Our six-rotor aircraft stands on four legs, and each leg needs a seat in the hub. The hub is two 3 mm plates with their inner faces 64 mm apart; take the plane midway between them as zero. Both plates have three 5.5 mm holes for M5 screws, evenly spaced on a 41 mm circle round the leg's axis.

The leg is a 25 × 2 mm aluminium tube. It comes up through a 26 mm hole in the lower plate and ends 18 mm above zero. A level M6 bolt crosses it at zero, at right angles to the line from the axis to one of the three screws. A hard landing pushes 3 kN up the leg. In flight the landing gear hangs from it. The leg must come out without opening the hub. Outdoor use; 120 a year.

The seat has to pass 3 kN into the hub without leaning on the cross bolt. I turn it from 6061-T6 bar, since everything but the screw holes is round.

The 25.2 mm bore stops at a shoulder 18 mm above zero, where it narrows to 20 mm. The tube's whole end lands there: 3,000 N on 144 mm² is 21 MPa. The bolt, in a 6.2 mm hole, only keeps the leg from dropping or turning, and drawing it frees the leg. The tube sits 50 mm deep, which steadies it against side loads.

A 52 mm flange at each end, 10 mm thick, takes three M5 threads, so the piece also ties the two plates together. Between the flanges the body shrinks to 34 mm. That leaves 4.4 mm of wall round the tube and keeps the threads, whose inner edges lie 18 mm from the axis, clear of the waist. The threads run right through the flanges and are drilled in a jig. Anodising protects it outdoors.

The model, in FreeCAD:

```python
"""Leg socket."""

import math
import FreeCAD as App
import Part
from FreeCAD import Vector

HUB_GAP = 64
HUB_IN = HUB_GAP / 2
GEAR_D = 25
LEG_TOP = 18
LEG_SOCKET_PCD, LEG_BOLT_Z = 41, 0


def polar(r, angle, z=0):
    return Vector(r * math.cos(math.radians(angle)), r * math.sin(math.radians(angle)), z)


def circle_of(pcd, count, z=0, start=45):
    return [polar(pcd / 2, start + 360 * k / count, z) for k in range(count)]


def chamfered(profile):
    """The corners (r, z) of a turned profile that is given as (diameter, z) or (diameter, z, chamfer)."""
    points, out = [Vector(p[0] / 2, 0, p[1]) for p in profile], []
    for k, p in enumerate(points):
        c = profile[k][2] if len(profile[k]) > 2 else 0
        out += [p + (q - p).normalize() * c for q in (points[k - 1], points[(k + 1) % len(points)])] if c else [p]
    return out


def turned(profile):
    """Revolves a profile about z."""
    points = chamfered(profile)
    half = Part.Face(Part.makePolygon(points + points[:1]))
    return half.revolve(Vector(0, 0, 0), Vector(0, 0, 1), 360)


LEG_FLANGE, LEG_WAIST, LEG_WAIST_Z = 52, 34, 22
LEG_SOCKET = [(GEAR_D + 0.2, -HUB_IN, 1), (LEG_FLANGE, -HUB_IN, 0.5), (LEG_FLANGE, -LEG_WAIST_Z), (LEG_WAIST, -LEG_WAIST_Z), (LEG_WAIST, LEG_WAIST_Z), (LEG_FLANGE, LEG_WAIST_Z), (LEG_FLANGE, HUB_IN, 0.5),
              (20, HUB_IN, 0.5), (20, LEG_TOP), (GEAR_D + 0.2, LEG_TOP)]

holes = [Part.makeCylinder(5 / 2, 10, at, Vector(0, 0, -s)) for s in (1, -1) for at in circle_of(LEG_SOCKET_PCD, 3, s * HUB_IN, start=90)]
holes.append(Part.makeCylinder(6.2 / 2, LEG_WAIST + 2, Vector(LEG_WAIST / 2 + 1, 0, LEG_BOLT_Z), Vector(-1, 0, 0)))

socket = turned(LEG_SOCKET).cut(holes)

result = socket
Part.show(result)
```
